Needed: the front of a high-voltage switch box, 500 a year, for a 19 inch rack bay in a battery cabinet. Sizes count from the middle of the box's lower front edge. The box's steel tray is 440 mm wide and 150 mm high. The bay has M6 threads 465.1 mm apart, at heights of 31 and 120 mm; its floor is 48 mm below the datum and the next unit begins at 191 mm. Four M30 battery sockets with 44 mm flanges sit at 120 and 170 mm to each side, 58.5 mm up, and two M20 x 1 signal sockets without nuts 20 mm to each side, 40 mm up. An isolator behind the front has M5 inserts 96 mm apart at 105 mm; its toggle, 12 mm wide and 17.5 mm high, swings 15° each way sideways from a pivot 20 mm behind the front. Two 6.4 mm cables, one for each signal socket, are tied together 140 mm to the left, 14 mm up.

A flat plate of 3 mm DC01 steel, laser-cut, does the job; it is welded to the tray and the two are zinc plated together. At 482.6 x 164 mm it has the standard rack width and stands 7 mm over the tray at top and bottom.

Four 7 mm holes meet the bay's threads. The battery sockets get 30.3 mm holes; their flanges then stand 6 mm apart. The signal sockets have no nuts, so their holes are tapped M20 x 1, three threads in the plate's thickness.

The isolator hangs on two M5 screws in 5.5 mm holes. Its toggle reaches about 12 mm to each side where it leaves the plate, and the 50 x 38 mm window clears that. Two 5.5 mm holes, one above the other, take the cables' tie.

CAD program (build123d, mm):

```python
"""Box front."""

from build123d import *

CLEAR = {3: 3.4, 4: 4.5, 5: 5.5, 6: 6.6, 8: 9, 10: 11, 12: 13.5, 16: 18, 20: 22}  # ISO 273 clearance holes
SOCKET_HOLE = 30.3
RACK_HOLES = 465.1
RACK_PANEL = 482.6
PANEL_19_T = 3
BOX_H = 150
BOX_SCREW_Z = (31, 120)
BOX_SOCKET_Z, BATTERY_X, OUTPUT_X, SIGNAL_Z = 58.5, 170, 120, 40
SIGNAL_X = {"Signal socket": 20, "Bus socket": -20}  # for the cable from the cabinet's controls, and for the one to the battery packs
ISOLATOR_Z = 105
ISOLATOR_HOLES = 96
TOGGLE_WINDOW = (50, 38, 3)
TIE_HOLE = 5.5
TIE_HOLES_APART = 10
BOX_FRONT_TIE = (-140, 14)
CUT = Mode.SUBTRACT
ORIGIN = [(0, 0, 0)]
WAYS = {"+X": ((1, 0, 0), (0, 1, 0)), "-X": ((-1, 0, 0), (0, -1, 0)), "+Y": ((0, 1, 0), (-1, 0, 0)),
        "-Y": ((0, -1, 0), (1, 0, 0)), "+Z": ((0, 0, 1), (1, 0, 0)), "-Z": ((0, 0, -1), (1, 0, 0))}


def at(x=0, y=0, z=0, way="+Z", spin=0):
    """A place whose z points along way; on an upright face its y points up."""
    return Location(Plane((x, y, z), x_dir=WAYS[way][1], z_dir=WAYS[way][0])) * Rot(0, 0, spin)


def span(size, middle=0):
    return middle - size / 2, middle + size / 2


def boss(d, length, spots=ORIGIN, way="+Z", mode=Mode.ADD):
    with Locations(*[at(*spot, way) for spot in spots]):
        Cylinder(d / 2, length, align=(Align.CENTER, Align.CENTER, Align.MIN), mode=mode)


def drill(d, depth, spots=ORIGIN, way="+Z"):
    boss(d, depth, spots, way, CUT)


def prism(sketch, axis, ends, mode=Mode.ADD):
    """Extrudes a section along X (drawn in y, z), Y (in x, z) or Z (in x, y)."""
    plane = {"X": Plane.YZ.offset(ends[0]), "Y": Plane.XZ.offset(-ends[1]), "Z": Plane.XY.offset(ends[0])}[axis]
    extrude(plane * sketch, amount=ends[1] - ends[0], dir=plane.z_dir, mode=mode)


def rounded(w, h, r, spots=((0, 0),)):
    with BuildSketch() as shape:
        with Locations(*spots):
            RectangleRounded(w, h, r)
    return shape.sketch


def tie_holes(spots, across):
    """The middles of the two holes beside every spot."""
    return [tuple(Vector(spot) + Vector(WAYS["+" + across][0]) * side) for spot in spots for side in span(TIE_HOLES_APART)]


BOX_SOCKET_X = (-BATTERY_X, -OUTPUT_X, OUTPUT_X, BATTERY_X)

with BuildPart() as front:
    prism(rounded(RACK_PANEL, BOX_H + 14, 3, [(0, BOX_H / 2)]), "Y", (-PANEL_19_T, 0))
    drill(7, PANEL_19_T, [(x, 0, z) for x in span(RACK_HOLES) for z in BOX_SCREW_Z], "-Y")
    drill(SOCKET_HOLE, PANEL_19_T, [(x, 0, BOX_SOCKET_Z) for x in BOX_SOCKET_X], "-Y")
    drill(20, PANEL_19_T, [(x, 0, SIGNAL_Z) for x in SIGNAL_X.values()], "-Y")
    drill(TIE_HOLE, PANEL_19_T, tie_holes([(BOX_FRONT_TIE[0], 0, BOX_FRONT_TIE[1])], "Z"), "-Y")
    drill(CLEAR[5], PANEL_19_T, [(x, 0, ISOLATOR_Z) for x in span(ISOLATOR_HOLES)], "-Y")
    prism(rounded(*TOGGLE_WINDOW, [(0, ISOLATOR_Z)]), "Y", (-PANEL_19_T, 0), CUT)

result = front.part
```
